To recharge, a driverless truck parks beside a wall dock, which presses a sprung copper shoe, 100 mm long and 15 mm high, against a contact on the truck's side. This part is that contact. The truck stops within 20 mm of its mark lengthwise and 3 mm in height. The charging circuit is fused at 63 A, and a cable takes the current from behind the middle of the contact. It mounts on an insulating plate 166 mm long and 15 thick. Smaller signal contacts begin 19 mm from its centreline, and 6 mm of insulation must remain between. The shoe rubs at every docking. Each truck has one for plus and one for minus, so 400 a year.

Parking error sets the face: 100 + 2 x 20 = 140 long and 15 + 2 x 3 = 21 high. I make the strip 150 x 22, which leaves 8 mm to the signal contacts.

Copper carries the current with little heat, at 63 A / (22 x 5) = 0.6 A/mm², so mounting and wear decide the thickness and not the current. Of the 5 mm, 3 can be let into the insulating plate, which keeps the strip from shifting under the shoe. The other 2 stand proud to allow for wear.

Three M5 countersunk holes lie on the centreline, at the middle and 65 to each side. The middle one takes a through screw that leads the current to the cable; the outer two hold the ends down. Countersinks keep the heads out of the shoe's way. If the heads lay flush with the new face, the shoe would rub on them as soon as the copper wore, and none of the 2 mm could be used. So all three countersinks set the heads 1.5 mm below the face, which makes them 14.2 mm wide there. That allows 1.5 mm of wear, with 0.5 mm still proud of the plate. The outer screws are M5 x 10, since M5 x 12 would run out of thread in the plate. Corners have a 3 mm radius.

The strip is laser cut from bare copper sheet, since any coating would rub off.

The model, in build123d:

```python
"""Power contact."""

import math
from functools import cache
from build123d import *

STRIP_T = 5
LONG_STRIP = (150, 22)
LONG_SCREW = 65
WEAR = 1.5  # copper that may wear off before the shoe meets the screw heads
CLEAR = {3: 3.4, 4: 4.5, 5: 5.5, 6: 6.6, 8: 9, 10: 11, 12: 13.5}
NZ = (0, 0, -1)
CUT = Mode.SUBTRACT


def path(points, close=True):
    """Edges through corners (x, y) or (x, y, edge): a positive edge is a radius, a negative one a chamfer."""
    spots, corners, edges = [Vector(p[0], p[1]) for p in points], [], []
    for k, p in enumerate(spots):
        size = points[k][2] if len(points[k]) > 2 else 0
        if not size:
            corners.append((p, p))
            continue
        u, v = (spots[k - 1] - p).normalized(), (spots[(k + 1) % len(spots)] - p).normalized()
        half = math.acos(u.dot(v)) / 2
        if size < 0:
            corners.append((p - u * size, p - v * size))
        else:
            corners.append((p + u * (size / math.tan(half)), p + (u + v).normalized() * (size / math.sin(half) - size), p + v * (size / math.tan(half))))
    for k, corner in enumerate(corners):
        if len(corner) == 3:
            edges.append(Edge.make_three_point_arc(*corner))
        elif (corner[0] - corner[1]).length > 1e-6:
            edges.append(Edge.make_line(*corner))
        end = corners[(k + 1) % len(corners)][0]
        if (close or k < len(corners) - 1) and (end - corner[-1]).length > 1e-6:
            edges.append(Edge.make_line(corner[-1], end))
    return edges


def face_of(edges):
    face = Face(Wire(edges))
    return face if face.normal_at().Z > 0 else -face


def outline(points):
    return face_of(path(points))


def oblong(x0, x1, y0, y1, r=0.0):
    return outline([(x0, y0, r), (x1, y0, r), (x1, y1, r), (x0, y1, r)])


def pad(w, h, r=0.0, x=0.0, y=0.0):
    return oblong(x - w / 2, x + w / 2, y - h / 2, y + h / 2, r)


def section(profile):
    """The half section of a turned piece from its corners (diameter, z, edge)."""
    return Plane.XZ * outline([(p[0] / 2, *p[1:]) for p in profile])


def seat(at, along, x=None):
    """A place whose z axis points along."""
    return Plane(origin=at, z_dir=along, x_dir=x).location


def sunk(d, at, along, depth, below=0.0):
    """Clearance hole with the countersink of ISO 10642, its screw's head so far below the face."""
    mouth = 2.24 * d + 2 * below
    add(seat(at, along) * Solid.revolve(section([(0, 0), (mouth, 0), (CLEAR[d], (mouth - CLEAR[d]) / 2), (CLEAR[d], depth), (0, depth)]), 360, Axis.Z), mode=CUT)


def contact_strip(size, screws):
    with BuildPart() as p:
        extrude(pad(*size, 3), STRIP_T)
        for x in screws:
            sunk(5, (x, 0, STRIP_T), NZ, STRIP_T, WEAR)
    return p.part


@cache
def make_power_contact():
    return contact_strip(LONG_STRIP, (-LONG_SCREW, 0, LONG_SCREW))


result = make_power_contact()
```
